- Back of a lift carriage. It joins two arms, which carry a pipetting head, to the guide blocks and the lifting nut's bracket.
- Datum: x from mid-plane; y rearward from the arms' rear ends; z up from 18 mm below the arms.
- Arms: 12 mm wide at x ±63, z 18 to 135; M5 threads at z 28.5, 76.5, 124.5.
- Four guide blocks, 32 x 58.8 mm: faces at y 12, centres x ±38, z 30 and 105; M3 threads on 25 x 25.
- Nut bracket, 44 mm wide, at y 0: M5 threads at x ±15, z 67 and 85.
- M8 shoulder screw as travel stop: x 0, z 120, seated at y 13.5.
- Fixed sensors facing x 97.5 at y 6 need metal 0.5 mm away: one at z 143 in the home position, 5 mm below the upper stop, one at z 64 from 59 to 79 mm of descent from home.
- Room: x ±98, y up to 26.
- Load: 1,000 N upward at y −121, held by the nut at y −24.
- 200 a year.

The plate has to keep the arms square to the guides under a couple of 1,000 x 97 = 97 N m. I mill it from aluminium 6061-T6 and anodise it. The plate is 12 mm thick; with a 1.5 mm edge on each face, it needs stock of more than 15 mm.

Edges do the locating, not screws. A 1.5 mm shoulder at z 135 stops both arms from being pushed up: 500 N on 12 x 1.5 mm is 28 MPa. A 1.5 mm rib on the rear locates the two left blocks. It stops 1 mm short of the right ones, so the four blocks aren't forced between two edges. The rib also gives the stop screw 13.5 mm of thread.

Block screws go in from the front, arm and bracket screws from the rear, all with sunk heads, so neither side's parts are in the way.

An ear at the top reaches x 97 and is 20 mm high. Its upper edge marks the home position, and its height covers the lower sensor from 59 to 79 mm below home. An 8 mm radius joins it to the plate.

CAD program (CadQuery, mm):

```python
"""Saddle."""

import cadquery as cq

CLEARANCE = {3: 3.4, 5: 5.5}
COUNTERBORE = {3: 6.5, 5: 9.5}
FRONT_X = 98
BLOCK_Z = 237
BLOCK_H = 53
SEAL_PLATE_H = 16
SEAL_Z = BLOCK_Z + BLOCK_H
FLOOR_Z = SEAL_Z + SEAL_PLATE_H
PLATE = 12
LIP = 1.5  # the left blocks and both arms are pushed against milled edges of this height, which keep the pipetting head level
ARM_X, ARM_Z, ARM_TOP, CARRIAGE_X = 63, FLOOR_Z + PLATE, 435, 72
SADDLE_Z, SADDLE_TOP, SADDLE_EAR, LIFT_STOP_Z = 300, 443, 20, 420
LIFT_RAIL_X = 38
LIFT_BLOCK_Z = (330, 405)
BRACKET_Z = 352
SENSOR_GAP = 0.5
MGN15H_WIDTH, MGN15H_HOLES = 32, (25, 25)
LIFT_STOP_M = 8


def corners(a, b, u=0, v=0):
    return [(u + i * a / 2, v + j * b / 2) for i in (-1, 1) for j in (-1, 1)]


def row(count, step, middle=0):
    return [middle + step * (k - (count - 1) / 2) for k in range(count)]


def both(x):
    return -x, x


LIFT_BLOCKS = [(x, z - SADDLE_Z) for x in both(LIFT_RAIL_X) for z in LIFT_BLOCK_Z]
LIFT_BLOCK_SCREWS = [spot for at in LIFT_BLOCKS for spot in corners(*MGN15H_HOLES, *at)]
BRACKET_SCREWS = corners(30, 18, 0, BRACKET_Z + 24 - SADDLE_Z)
ARM_SCREWS = [(x, z) for x in both(ARM_X) for z in row(3, 48, (ARM_Z + ARM_TOP) / 2 - SADDLE_Z)]

height, flag = SADDLE_TOP - SADDLE_Z, FRONT_X - 2 * SENSOR_GAP
ear, rib = height - SADDLE_EAR, LIFT_RAIL_X - MGN15H_WIDTH / 2
shoulder = ARM_TOP - SADDLE_Z

front = cq.Workplane("XZ")
back = cq.Workplane("ZX", origin=(0, PLATE + LIP, 0))

saddle = (
    cq.Workplane("XZ")  # the ear at the top passes the lift's two sensors
    .polyline([(-CARRIAGE_X, 0), (CARRIAGE_X, 0), (CARRIAGE_X, ear), (flag, ear), (flag, height), (-CARRIAGE_X, height)])
    .close()
    .extrude(-PLATE)
    .edges(cq.selectors.NearestToPointSelector((CARRIAGE_X, PLATE / 2, ear)))
    .fillet(8)
)
saddle = saddle.union(  # both arms bear up against this shoulder
    cq.Workplane(origin=(-CARRIAGE_X, -LIP, shoulder)).box(CARRIAGE_X + flag, LIP, height - shoulder, centered=False)
)
saddle = saddle.union(  # the left blocks lie against this rib
    cq.Workplane(origin=(-rib, PLATE, 0)).box(2 * rib - 1, LIP, height, centered=False)
)
saddle = (
    saddle.copyWorkplane(front)
    .pushPoints(LIFT_BLOCK_SCREWS)
    .cboreHole(CLEARANCE[3], COUNTERBORE[3], 3.5)
    .copyWorkplane(back)
    .pushPoints([(z, x) for x, z in BRACKET_SCREWS + ARM_SCREWS])
    .cboreHole(CLEARANCE[5], COUNTERBORE[5], PLATE + LIP - 6.5)
    .copyWorkplane(front)
    .pushPoints([(0, LIFT_STOP_Z - SADDLE_Z)])
    .hole(LIFT_STOP_M)
)

result = saddle
```
